A drone's propeller guard is a 0.5 mm band, too limp to stop a wall by itself, and this piece stiffens it from outside at mid height. The band's outer face is about 435.5 mm from the hub axis and is held by six posts 60° apart, where nuts 8 mm across sit 13 mm above and below the middle. Three such pieces meet end to end at every second post and are closed to a ring by a short 3.9 mm rod bonded inside each joint; wire ties hold the ring to the band. A knock midway between posts pushes inward with 41 N and must leave no bend, mass counts, and nine are used a year.

A round tube suits the wire ties and takes the joining rods in its bore. At 5 mm outside with 0.5 mm walls, the bore is 4 mm, which leaves a thin film for the adhesive, and the tube passes easily between the nuts.

Taken as a straight bar that runs on over the posts, 438 mm apart, it sees 0.17 x 41 N x 0.438 m = 3.05 N m. Its section modulus is 7.2 mm³, so the stress is about 420 MPa. That rules out soft aluminium tube and suits 7075-T6, which yields at about 500 MPa.

The centreline radius is 438 mm, so that the tube lies against the band. Bending to it strains the skin by only 2.5 / 438 = 0.6%, still elastic, so the rolls must curve it tighter and let it spring back. Each piece spans 119.9°, which leaves under 1 mm at a joint.

The part in CadQuery (millimetres):

```python
"""Band rib."""

import cadquery as cq

POST_R = 430
POST_T = 3
HOOP_T = 1.5
BAND_T = 0.5
BAND_R = POST_R + POST_T + HOOP_T + BAND_T  # inside of the band
RIB_D, RIB_WALL, RIB_ARC = 5, 0.5, 119.9
RIB_R = BAND_R + BAND_T + RIB_D / 2
radius = RIB_R
arc = RIB_ARC
d = RIB_D
wall = RIB_WALL

tube = (
    cq.Workplane("XZ")
    .moveTo(radius, 0)
    .circle(d / 2)
    .circle(d / 2 - wall)
    .revolve(arc, (0, 0, 0), (0, 1, 0))
)

result = tube
```
